Background: a robot arm stands on a pedestal on top of a vehicle's cabinet. This part is the anchor under the deck that takes the pedestal's screws and pins into the frame.

Datum: the arm's vertical axis, y toward the rear, z = 0 at the deck's underside.
- Frame: two mild steel tubes, 40 × 40 mm, run across the vehicle. Their facing sides lie at y ±100 and their tops at z = 0.
- Pedestal: 200 mm square, held from above by M10 screws at x ±80, y ±80, which reach 16 mm below z = 0.
- Two 8 mm dowel pins at x ±82, y 0 are held by this part, 10 mm deep.
- The arm's cables rise through the middle and need at least 50 mm.
- Load: a tilting moment of 430 N m in any direction.
- Nobody can reach below once the deck is on.
- Quantity: 120 a year.

Since nothing can be held from below, the threads have to be in the part itself. That sets the thickness: 15.88 mm of S235 gives M10 a thread of 1.6 diameters, all of which the screws use.

The blank is laser cut to 200 × 200 mm, so it fills the gap between the tubes and is welded along both. The screws sit 20 mm from those welds, which keeps bending small. Tilted squarely, each sees 430 / (2 × 0.16) = 1.34 kN, and a pair bends the plate by 2,690 N × 20 mm on 8,400 mm³, or 6 MPa; tilted diagonally, one screw sees 1.9 kN.

Threads and the two 8 mm pin holes are made in one jig, so their pattern is true to itself. The pin holes are reamed for a press fit. A 120 mm hole in the middle gives the cables room to bend and still leaves 18 mm of steel beside each pin. Powder coating follows welding, with the threads and the pin holes plugged, as the coat would choke the threads and spoil the press fit.

The model, in CadQuery:

```python
"""Arm plate, drawn up from its underside: its top, at z = 15.88 here, is the brief's z = 0."""

import cadquery as cq

BAR = 15.88
TUBE = 40
CROSS_Y = (-480, -40, 352, 592)
PEDESTAL = 200
PEDESTAL_BORE = 130
PEDESTAL_BOLTS = (160, 160)
PEDESTAL_PINS = [(-82, 0), (82, 0)]
FOOT_PIN = 8

result = (
    cq.Workplane("XY")
    .box(PEDESTAL, CROSS_Y[3] - CROSS_Y[2] - TUBE, BAR, centered=(True, True, False))
    .faces(">Z")
    .workplane(origin=(0, 0, BAR))
    .hole(PEDESTAL_BORE - 10)
    .rarray(*PEDESTAL_BOLTS, 2, 2)
    .hole(10)
    .pushPoints(PEDESTAL_PINS)
    .hole(FOOT_PIN)
)
```
